- The dark face of a robot's head. It hides the frame behind it and leaves the camera a clear view.
- Datum: the neck's nodding axis; y to the rear, z up.
- Head outline to follow: 174 wide, from y = −114 to 80 at z = 94; domed above that to z = 180; chin at z = −37.
- Camera: front face a 90 × 25 stadium, centred at y = −100, z = 90 and aimed 8° down. It must not be covered or touched.
- Two white head shells, 2.5 mm thick, carry on the outline behind. They are trimmed to suit the visor's rim, and a tape that peels joins it to them there, as it must come off for service.
- Knocks from people and door frames; indoors.
- 100 needed each year.

A large, smooth, curved face that may be knocked suits tinted polycarbonate sheet, vacuum formed over one mould and then routed. The face stands 91 mm out of its rim and has about 1.9 times the area of the rim's opening, so the sheet thins to about half as it is drawn: sheet 5 mm thick leaves about 2.5 mm on average, which matches the shells. The wall comes out uneven, and over a mould that shows on the outside. So the first piece is measured, and the mould corrected until the outside runs on at the rim without a step.

The rim lies on one plane, which makes it simple to rout and to fit. That plane passes y = −87, z = −26 and looks 29° upward. Pulled off square to it, the surface leans about 27° at the chin and 7° at the top of the rim. At the head's widest points almost no draft is left, so the thin sheet has to spring off a little there. A plane looking straight ahead would leave no draft at the crown.

Across the camera the dome is flattened into a band level with the camera's face. The window in it is 91.6 × 26.6 mm, a gap of 0.8 mm all round. Below lies a shallow panel, sunk 0.6 mm, with sloping edges that the sheet can follow. The rim's edge is the joint to the shells.

CAD program (build123d, mm):

```python
"""Visor. Built on the plane of its rim."""

import math
from bisect import bisect
from functools import cache
from itertools import accumulate
from build123d import *

X = (1, 0, 0)
Y = (0, 1, 0)
Z = (0, 0, 1)
CUT = Mode.SUBTRACT
WALL = 2.5
SIDE_DRAFT = 3
HEAD_ROWS = [(-50, -30, 30, -66, 12, 2.1), (-36, -48, 48, -82, 36, 2.1), (-15, -63, 63, -96, 54, 2.2), (18, -77, 77, -107, 69, 2.3),
             (58, -85, 85, -112.5, 78, 2.3), (180, -87, 87, -114, 80, 2.25)]
HEAD_DOME = 86
VISOR_AT = (0, -87, -26)
VISOR_TILT = 29
FACE_PANEL = (48, (45, -5), 0.6)  # sunk into the visor under the camera: half width, top and bottom, depth
CAMERA = (90, 25, 25)
CAMERA_AT = (0, -100, 90)
CAMERA_TILT = 8


def polar(r, angle):
    return r * math.cos(math.radians(angle)), r * math.sin(math.radians(angle))


def heading(frame, way=Z):
    return tuple(round(v, 12) + 0.0 for v in ((frame * Pos(*way)).position - frame.position).normalized())


def profile(*corners):
    """A sketch through corners (u, v) or (u, v, radius)."""
    with BuildSketch() as sketch:
        with BuildLine():
            Polyline(*[c[:2] for c in corners], close=True)
        make_face()
        for c in corners:
            if len(c) > 2 and c[2]:
                fillet(sketch.vertices().sort_by_distance((*c[:2], 0))[0], c[2])
    return sketch.sketch


def wrap(*circles):
    """The sketch that a belt encloses round circles (u, v, radius), counter-clockwise."""
    runs = []
    for (u, v, r), (u2, v2, r2) in zip(circles, circles[1:] + circles[:1]):
        out = math.degrees(math.atan2(v2 - v, u2 - u) - math.acos((r - r2) / math.hypot(u2 - u, v2 - v)))
        runs.append((Vector(u, v) + polar(r, out), Vector(u2, v2) + polar(r2, out), out))
    with BuildSketch() as sketch:
        with BuildLine():
            for (u, v, r), before, (a, b, out) in zip(circles, runs[-1:] + runs, runs):
                if r:
                    ThreePointArc(before[1], Vector(u, v) + polar(r, before[2] + (out - before[2]) % 360 / 2), a)
                Line(a, b)
        make_face()
    return sketch.sketch


def disc(r, u=0, v=0):
    with BuildSketch() as sketch:
        with Locations((u, v)):
            Circle(r)
    return sketch.sketch


def slot(a, b, width):
    return wrap((*a, width / 2), (*b, width / 2))


def slab(sketch, axis, a, b, mode=Mode.ADD, at=Location()):
    """Extrudes a sketch from a to b along x (drawn in y, z), y (drawn in x, z) or z (drawn in x, y)."""
    plane, way = {"x": (Plane.YZ.offset(a), X), "y": (Plane.XZ.offset(-a), Y), "z": (Plane.XY.offset(a), Z)}[axis]
    extrude(at * plane.location * sketch, amount=b - a, dir=heading(at, way), mode=mode)


def section(z, x0, x1, y0, y1, n, pull=0):
    """The outline at height z. n: 2 an ellipse, 3 full, 6 nearly square. pull: for a half that is formed along y, from a parting at y = 0."""
    if pull:
        y0, y1 = (-y1, y1) if pull > 0 else (y0, -y0)
    x, y, edges = (x0 + x1) / 2, (y0 + y1) / 2, []
    for wide in (x1 - x, x0 - x):
        turns = [k * math.pi / 400 for k in range(401)]
        fine = [Vector(x + wide * (abs(math.sin(t)) ** (2 / n) if 0 < k < 400 else 0), y + (y1 - y) * math.copysign(abs(math.cos(t)) ** (2 / n), math.cos(t)), z) for k, t in enumerate(turns)]
        fine = [p - Vector((p.X - x) / abs(wide) * pull * p.Y * math.tan(math.radians(SIDE_DRAFT)), 0, 0) for p in fine]
        run = [0, *accumulate((b - a).length for a, b in zip(fine, fine[1:]))]
        spots = [(bisect(run, s := run[-1] * k / 12) - 1, s) for k in range(1, 12)]
        points = [fine[0], *(fine[i] + (fine[i + 1] - fine[i]) * ((s - run[i]) / (run[i + 1] - run[i])) for i, s in spots), fine[-1]]
        ways = [Vector(way * wide, 0, 0).normalized() * (run[-1] / 12) for way in (1, -1)]
        edges.append(Edge.make_spline(points, ways, parameters=list(range(13)), scale=False))
    return Wire(edges)


def rounded(row, depth, how, across=1):
    """Rows that close an end over depth: a "dome", or "flat" with an edge of that radius, which across scales in y."""
    z, x0, x1, y0, y1, n = row
    x, y, out = (x0 + x1) / 2, (y0 + y1) / 2, []
    for f in (0.12, 0.2, 0.3, 0.4, 0.5, 0.6, 0.7, 0.8, 0.87, 0.93, 0.97, 0.99, 1):
        k, edge = (f, 0) if how == "dome" else (1, abs(depth) * (1 - f))
        out.append((z + depth * (1 - math.sqrt(1 - f * f)), x + (x0 - x) * k + edge, x + (x1 - x) * k - edge, y + (y0 - y) * k + edge * across, y + (y1 - y) * k - edge * across, n))
    return out


def even(rows, least):
    """Rows at even steps, on curves that pass through the given ones and never overshoot them."""
    steps = [math.hypot(b[0] - a[0], max(abs(v - u) for u, v in zip(a[1:5], b[1:5]))) for a, b in zip(rows, rows[1:])]
    rates = [[(v - u) / h for u, v in zip(a, b)] for a, b, h in zip(rows, rows[1:], steps)]
    slopes = [rates[0], *([2 * p * q / (p + q) if p * q > 0 else 0 for p, q in zip(a, b)] for a, b in zip(rates, rates[1:])), rates[-1]]
    out, count = [], min(max(round(sum(steps) / 15), least), 36)
    for i in range(count):
        s, k = i * sum(steps) / (count - 1), 0
        while k < len(steps) - 1 and s > steps[k]:
            s, k = s - steps[k], k + 1
        t, h = s / steps[k], steps[k]
        out.append([(1 + 2 * t) * (1 - t) ** 2 * a + t * (1 - t) ** 2 * h * p + t * t * (3 - 2 * t) * b + t * t * (t - 1) * h * q for a, b, p, q in zip(rows[k], rows[k + 1], slopes[k], slopes[k + 1])])
    return out


def body(rows, wall=0.0, start=None, end=None, pull=0):
    """A smooth solid along z through rows. start, end: (depth, "dome" or "flat") closes that end. With wall: the room inside, which runs past an open end."""
    if pull:  # a formed sheet is as thick in its corners as elsewhere
        rows = [(*r[:5], r[5] + wall * (r[5] - 2) / 80) for r in (rows[0], *even(rows[1:], 36))]
    if wall:
        near = [(rows[max(k - 1, 0)], rows[min(k + 1, len(rows) - 1)]) for k in range(len(rows))]
        rows = [(r[0], *(r[i] + wall * math.hypot(1, (b[i] - a[i]) / (b[0] - a[0])) * (1 if i % 2 else -1) for i in range(1, 5)), r[5]) for r, (a, b) in zip(rows, near)]
    for way, how in ((1, start), (-1, end)):
        first, rest = (rows[0], rows[1:]) if way > 0 else (rows[-1], rows[-2::-1])
        first = (first[0] + way * (wall if how else -bool(wall)), *first[1:])
        rows = ((rounded(first, way * (how[0] - wall), *how[1:]) if how else [first]) + list(rest))[::way]
    return Solid.make_loft([section(*r, pull) for r in even(rows, 28 if start or end else 14)])


def cut_from(solid, *tools):
    with BuildPart() as rest:
        add(solid)
        for tool in tools:
            add(tool, mode=CUT)
    return rest.part


VISOR = Pos(*VISOR_AT) * Rot(90 - VISOR_TILT, 0, 0)  # z looks out of the face
CAMERA_FRAME = Pos(*CAMERA_AT) * Rot(90 + CAMERA_TILT, 0, 0)


@cache
def head_skin(wall):
    """With a flat band across the face, round the camera."""
    band = CAMERA[1] / 2 + 7 + 0.3 * wall
    with BuildPart() as skin:
        add(body(HEAD_ROWS, wall, end=(HEAD_DOME, "dome")))
        slab(profile((-band, -wall, 8 + wall), (band, -wall, 8 + wall), (band + 45, 30 - wall), (-band - 45, 30 - wall)), "x", -100, 100, CUT, CAMERA_FRAME)
        fillet(skin.edges(Select.NEW), 8 - wall)
    return skin.part


def camera_outline(grow=0):
    x = (CAMERA[0] - CAMERA[1]) / 2
    return slot((-x, 0), (x, 0), CAMERA[1] + 2 * grow)


def visor_skin(wall):
    """With the panel sunk into it; the panel's edge slopes, as a formed sheet needs."""
    x, (top, low), depth = FACE_PANEL
    outline, rims = profile((-x, top, 8), (4 - x, low, 8), (x - 4, low, 8), (x, top, 8)).face().outer_wire(), []
    for grow, sink in ((4 * depth, -depth), (-8 * depth, 2 * depth)):
        spots = [outline.position_at(k / 72) + outline.tangent_at(k / 72).cross(Vector(Z)) * grow for k in range(72)]
        hits = [head_skin(0).find_intersection_points(Axis((p.X, -200, p.Y), Y))[0] for p in spots]
        rims.append([p - normal * (wall + sink) for p, normal in hits])
    rims = [[(p.X, -150, p.Z) for p in rims[0]], *rims, [(p.X, -60, p.Z) for p in rims[1]]]
    panel = Solid.make_loft([Wire([Edge.make_spline(rim, periodic=True, parameters=list(range(73)))]) for rim in rims], ruled=True)
    return cut_from(head_skin(wall), cut_from(panel, body(HEAD_ROWS, wall + depth, end=(HEAD_DOME, "dome"))))


shell = cut_from(visor_skin(0), visor_skin(WALL))
with BuildPart() as visor:
    add(VISOR.inverse() * shell)
    slab(disc(400), "z", -300, 0, CUT)
    slab(camera_outline(0.8), "z", -CAMERA[2], 30, CUT, VISOR.inverse() * CAMERA_FRAME)

result = visor.part
```
